Outer side guard of a four-wheeled combat robot. It takes rams, keeps two wheels on and steadies their axles. The same piece should fit left and right; 200 a year, with no mould budget. In mm: x back from the front axle, y out from the centre line, z up from the floor.

- Axles: 5.99 diameter at x 0 and 125, z 37, ending at y 107.5 with an M3 thread.
- Wheels: 74 diameter, outer face at y 101.5. Only the bearing's inner ring, 8.2 outside, may be touched; leave about 0.5 end play.
- Four hexagon ties, 6.35 across flats, each with a corner up, at x 43.5 and 81.5, z 22.5 and 57, ending at y 108 with M3 threads.
- Load: 300 N inward at the middle.
- Tyres must meet floor and walls first. Nothing beyond y 125.
- Keep it light.

Two discs cover the wheels and a 30 mm waist joins them, with four lugs reaching out to the ties. The discs are 62 mm across, so the 74 mm tyres stand 6 mm proud all round. The shape is symmetrical end to end, and one piece fits both sides.

It is solid PA12, sintered without a mould. The discs are 6.5 mm thick and the lugs 11.5 mm, which gives the ties 5.5 mm deep hexagon sockets. A 4.5 mm bevel runs round the discs and the waist.

Ribbed pockets behind the discs leave a 3.5 mm skin, and one behind the waist leaves 4.5 mm. At the waist's middle, 150 N x 19 mm on about 220 mm³ is 13 MPa.

Tapered bosses take the axle ends. Their tips are 8.2 mm across, so they meet only the bearing's inner ring, and they stop 0.5 mm short of it. Screw heads sit in 3.3 mm counterbores.

The part in FreeCAD (millimetres):

```python
"""Guard. Outer face at z = 0, the body below it; x as in the robot, y up from the floor."""

import FreeCAD as App
import Part
from FreeCAD import Vector
import math

WHEELBASE = 125
MID = WHEELBASE / 2
TYRE_D = 74
TYRE_W = 18
TYRE_Y = 83.5  # inner face, from the centre line
AXLE_Z = TYRE_D / 2
PLAY = 0.3  # across the ties' sockets and the axles' bores
M3_HOLE = 3.4
TIE_X = (MID - 19, MID + 19)
TIE_Z = (22.5, 57)
TIES = [(x, z) for x in TIE_X for z in TIE_Z]
WAIST_Z = sum(TIE_Z) / 2
HEX_AF, TIE_L, TIE_Y = 6.35, 38, 70
LUG_AF = 12
COUNTERBORE_D = 6.8
GUARD_Y = 114  # outer face
GUARD_R, GUARD_T, GUARD_BEVEL = 31, 6.5, 4.5
WAIST_H, WAIST_BLEND, LUG_BLEND = 30, 3, 4
GUARD_LUG_T, LUG_FLARE, GUARD_SEAT = 11.5, 1.5, 3.3
GUARD_BOSS_D, END_PLAY = (8.2, 14), 0.5
GUARD_SKIN, GUARD_POCKET_R, GUARD_RIBS, GUARD_RIB_T = 3.5, (8, 25.5), 6, 2  # ribbed pockets in the inner face
WAIST_POCKET = (42, 22)
AXLE_D = 5.99
AXLE_Y1 = 107.5
DOWN = Vector(0, 0, -1)


def corner_arc(a, p, b, r):
    """Start, middle and end of the arc of radius r that rounds the corner p between a and b."""
    u, v = (a - p).normalize(), (b - p).normalize()
    angle = u.getAngle(v) / 2
    run = r / math.tan(angle)
    return p + u * run, p + (u + v).normalize() * (r / math.sin(angle) - r), p + v * run


def guard_side(inset, turn):
    """The arcs along one side of the waist, from disc to disc: the lower side for turn 1, the upper for -1."""
    half, disc_r = WAIST_H / 2 - inset, GUARD_R - inset

    def at(x, y):
        """x along the side from the waist's middle, y outwards."""
        return Vector(MID + turn * x, WAIST_Z - turn * y, 0)

    # Pointed lugs round the ties, wider towards the waist
    r = LUG_AF / math.sqrt(3)
    out = TIE_Z[1] - WAIST_Z
    root = WAIST_H / 2 - GUARD_BEVEL - 1
    shoulder = out + r / 2
    foot = LUG_AF / 2 + LUG_FLARE * (shoulder - half) / (shoulder - root)
    points, radii = [at(-MID, half)], []
    for tie in TIE_X:
        x = tie - MID
        points += [
            at(x - foot, half),
            at(x - LUG_AF / 2, shoulder),
            at(x, out + r),
            at(x + LUG_AF / 2, shoulder),
            at(x + foot, half),
        ]
        radii += [LUG_BLEND, 1, 1, 1, LUG_BLEND]
    points.append(at(MID, half))
    arcs = [corner_arc(a, p, b, r) for a, p, b, r in zip(points, points[1:], points[2:], radii)]

    # Blends between the waist and the discs
    rise = half + WAIST_BLEND - turn * (WAIST_Z - AXLE_Z)
    run = math.sqrt((disc_r + WAIST_BLEND) ** 2 - rise ** 2)
    blends = []
    for end in (-1, 1):
        x = end * (MID - run)
        axle = at(end * MID, turn * (WAIST_Z - AXLE_Z))
        centre = at(x, half + WAIST_BLEND)
        on_waist = at(x, half)
        on_disc = axle + (centre - axle) * (disc_r / (disc_r + WAIST_BLEND))
        middle = centre + ((on_waist - centre) + (on_disc - centre)).normalize() * WAIST_BLEND
        blends.append((on_disc, middle, on_waist))
    return [blends[0]] + arcs + [blends[1][::-1]]


def guard_face(inset):
    """The dog-bone, its edge set in by inset; the lugs keep their size and blend into the waist."""
    lower, upper = guard_side(inset, 1), guard_side(inset, -1)
    disc_r = GUARD_R - inset
    edges = []
    for side, other, x in ((lower, upper, WHEELBASE + disc_r), (upper, lower, -disc_r)):
        for i, arc in enumerate(side):
            if i > 0:
                edges.append(Part.LineSegment(side[i - 1][2], arc[0]).toShape())
            edges.append(Part.Arc(*arc).toShape())
        edges.append(Part.Arc(side[-1][2], Vector(x, AXLE_Z, 0), other[0][0]).toShape())
    return Part.Face(Part.Wire(edges))


outline, front = guard_face(0), guard_face(GUARD_BEVEL)
outline.translate(Vector(0, 0, -GUARD_BEVEL))
axles = [(0, AXLE_Z), (WHEELBASE, AXLE_Z)]

guard = Part.makeLoft([outline.OuterWire, front.OuterWire], True, True)
guard = guard.fuse(outline.extrude(Vector(0, 0, GUARD_BEVEL - GUARD_LUG_T))).removeSplitter()

# the lugs' feet stand clear of the tyres
guard = guard.cut([
    Part.makeCylinder(TYRE_D / 2 + 1.5, GUARD_LUG_T, Vector(x, z, -GUARD_T), DOWN) for x, z in axles
])

base = Vector(0, 0, -GUARD_SKIN - GUARD_LUG_T)
pockets = Part.makeCylinder(GUARD_POCKET_R[1], GUARD_LUG_T, base)
pockets = pockets.cut(Part.makeCylinder(GUARD_POCKET_R[0], GUARD_LUG_T, base))
rib = Part.makeBox(GUARD_POCKET_R[1] + 1, GUARD_RIB_T, GUARD_LUG_T, base - Vector(0, GUARD_RIB_T / 2, 0))
pockets = pockets.cut([
    rib.rotated(Vector(0, 0, 0), Vector(0, 0, 1), i * 360 / GUARD_RIBS) for i in range(GUARD_RIBS)
])
for x, z in axles:
    guard = guard.cut(pockets.translated(Vector(x, z, 0)))

# pocket behind the waist
length, width = WAIST_POCKET
pocket = Part.makeBox(
    length, width, GUARD_LUG_T,
    Vector(MID - length / 2, WAIST_Z - width / 2, -GUARD_BEVEL - GUARD_LUG_T),
)
pocket = pocket.makeFillet(3, [e for e in pocket.Edges if e.BoundBox.ZLength > 1])
guard = guard.cut(pocket)

# Bosses that take the axles' ends and keep the wheels on
boss = GUARD_Y - GUARD_T - TYRE_Y - TYRE_W - END_PLAY
for x, z in axles:
    guard = guard.fuse(
        Part.makeCone(GUARD_BOSS_D[1] / 2, GUARD_BOSS_D[0] / 2, boss, Vector(x, z, -GUARD_T), DOWN)
    )
guard = guard.removeSplitter()
for x, z in axles:
    guard = guard.cut(
        Part.makeCylinder((AXLE_D + PLAY) / 2, GUARD_LUG_T, Vector(x, z, AXLE_Y1 - GUARD_Y), DOWN)
    )

hex_r = (HEX_AF + PLAY) / math.sqrt(3)
for x, z in TIES:
    corners = [
        Vector(
            x + hex_r * math.cos(math.radians(30 + 60 * i)),
            z + hex_r * math.sin(math.radians(30 + 60 * i)),
            TIE_Y + TIE_L - GUARD_Y,
        )
        for i in range(6)
    ]
    socket = Part.Face(Part.makePolygon(corners + corners[:1]))
    guard = guard.cut(socket.extrude(Vector(0, 0, -GUARD_LUG_T)))

for x, z in axles + TIES:
    guard = guard.cut(Part.makeCylinder(COUNTERBORE_D / 2, GUARD_SEAT, Vector(x, z, 0), DOWN))
    guard = guard.cut(Part.makeCylinder(M3_HOLE / 2, 2 * GUARD_LUG_T, Vector(x, z, 0), DOWN))

result = guard.removeSplitter()
Part.show(result)
```
